We need the second reduction gear of a micro servo, 200,000 a year. It turns loose on a 1.38 mm shaft, between a flange at height 0 and the foot of the output gear at 2.75 mm. An 11-tooth pinion drives it and it drives a 48-tooth wheel, both of module 0.2 on one axis 6 mm away. The pinion has a profile shift of +0.4 and stands between -0.35 and 1.2 mm, above a wheel that ends at -0.35 mm. The driven wheel has a shift of -0.3 and lies between 1.25 and 2.45 mm. The case walls are 5.17 mm from the shaft. In grease, the gear runs at up to 1600 rpm and carries 15 mN m at stall.

Centres of 6 mm at module 0.2 mean 60 teeth in each pair, so this gear has a 49-tooth wheel and a 12-tooth pinion. Shifts of -0.4 and +0.3 match the mates and keep the centres.

The wheel has to pass between two others. It is 0.8 mm thick and starts 0.05 mm above the flange, which leaves 0.4 mm to the wheel on either side. At 10.04 mm across the tips it clears the walls by 0.15 mm. The pinion is 1.8 mm long, so it covers the full 1.2 mm face of its mate.

At stall the pinion's teeth carry 15 / 1.2 = 12.5 N. That is 12.5 / (1.2 x 0.2) = 52 MPa, about three times as much at the root, which is light for hardened steel.

The pinion stands directly on the wheel, where a hob has no run-out, so both are moulded as one from steel powder. The bore is reamed to 1.40 mm before hardening. The web is sunk 0.2 mm.

The model, in CadQuery:

```python
"""Gear B. Origin: the middle of the wheel's underside, 0.05 mm above the flange."""

from math import acos, asin, cos, pi, radians, sin, sqrt, tan
import cadquery as cq


class Gear:
    def __init__(self, module, teeth, shift, tip, face, root_round, thinning):
        self.module = module
        self.teeth = teeth
        self.shift = shift
        self.tip = tip
        self.face = face
        self.root_round = root_round
        self.thinning = thinning


end_chamfer = 0.2
wheel_b = Gear(0.2, 49, -0.4, 10.04, 0.8, 0.05, 0.02)
pinion_b = Gear(0.2, 12, 0.3, 2.92, 1.8, 0.06, 0.01)
pressure_angle = 20
rim_w = 0.7
web_sink = 0.2
bore_chamfer = 0.05
sensor_bore = 1.4


def polar(radius, angle):
    return radius * cos(angle), radius * sin(angle)


def root_d(gear):
    return gear.module * (gear.teeth - 2.5 + 2 * gear.shift)


def flank(gear, steps=4):
    """(radius, angle from the tooth's middle) along an involute flank, from the base circle or the root's round to the tip."""
    alpha, pitch_r = radians(pressure_angle), gear.module * gear.teeth / 2
    base_r = pitch_r * cos(alpha)
    thickness = gear.module * (pi / 2 + 2 * gear.shift * tan(alpha)) - gear.thinning
    start_r = max(base_r, root_d(gear) / 2 + 1.2 * gear.root_round)
    radii = [start_r + (gear.tip / 2 - start_r) * (k / steps) ** 1.5 for k in range(steps + 1)]
    rolled = [acos(min(base_r / r, 1)) for r in radii]
    return [(r, thickness / 2 / pitch_r + tan(alpha) - alpha - tan(a) + a) for r, a in zip(radii, rolled)]


def tooth_outline(gear):
    """The section of a spur gear, with a tooth on +x."""
    side, root_r, pitch = flank(gear), root_d(gear) / 2, 2 * pi / gear.teeth
    (start_r, foot), (tip_r, land) = side[0], side[-1]
    # the root's round meets the tooth at round_r and the root circle at round_end
    round_r = sqrt(root_r**2 + 2 * root_r * gear.root_round)
    round_end = foot + asin(gear.root_round / (root_r + gear.root_round))
    section = cq.Workplane("XY").moveTo(*polar(round_r, -foot))
    for mid in (k * pitch for k in range(gear.teeth)):
        section = (
            section.lineTo(*polar(start_r, mid - foot))
            .spline([polar(r, mid - a) for r, a in side[1:]], includeCurrent=True)
            .threePointArc(polar(tip_r, mid), polar(tip_r, mid + land))
            .spline([polar(r, mid + a) for r, a in side[-2::-1]], includeCurrent=True)
            .lineTo(*polar(round_r, mid + foot))
            .tangentArcPoint(polar(root_r, mid + round_end), relative=False)
            .threePointArc(polar(root_r, mid + pitch / 2), polar(root_r, mid + pitch - round_end))
            .tangentArcPoint(polar(round_r, mid + pitch - foot), relative=False)
        )
    return section.close()


def turned(profile):
    """The solid of a half section (radius, z) about z."""
    return cq.Workplane("XZ").polyline(profile).close().revolve(360, (0, 0, 0), (0, 1, 0))


def through_bore(diameter, length, lower, upper):
    """A bore along z with a lead-in at each mouth."""
    r = diameter / 2
    return turned([(0, 0), (r + lower, 0), (r, lower), (r, length - upper), (r + upper, length), (0, length)])


wheel = wheel_b
pinion = pinion_b
bore = sensor_bore

web = (
    cq.Workplane("XY", origin=(0, 0, wheel.face))
    .circle(root_d(wheel) / 2 - rim_w)
    .circle(pinion.tip / 2 + rim_w / 2)
    .extrude(-web_sink)
)

result = (
    tooth_outline(wheel)
    .extrude(wheel.face)
    .cut(web)
    .union(tooth_outline(pinion).extrude(pinion.face).translate((0, 0, wheel.face)))
    .cut(through_bore(bore, wheel.face + pinion.face, end_chamfer, bore_chamfer))
)
```
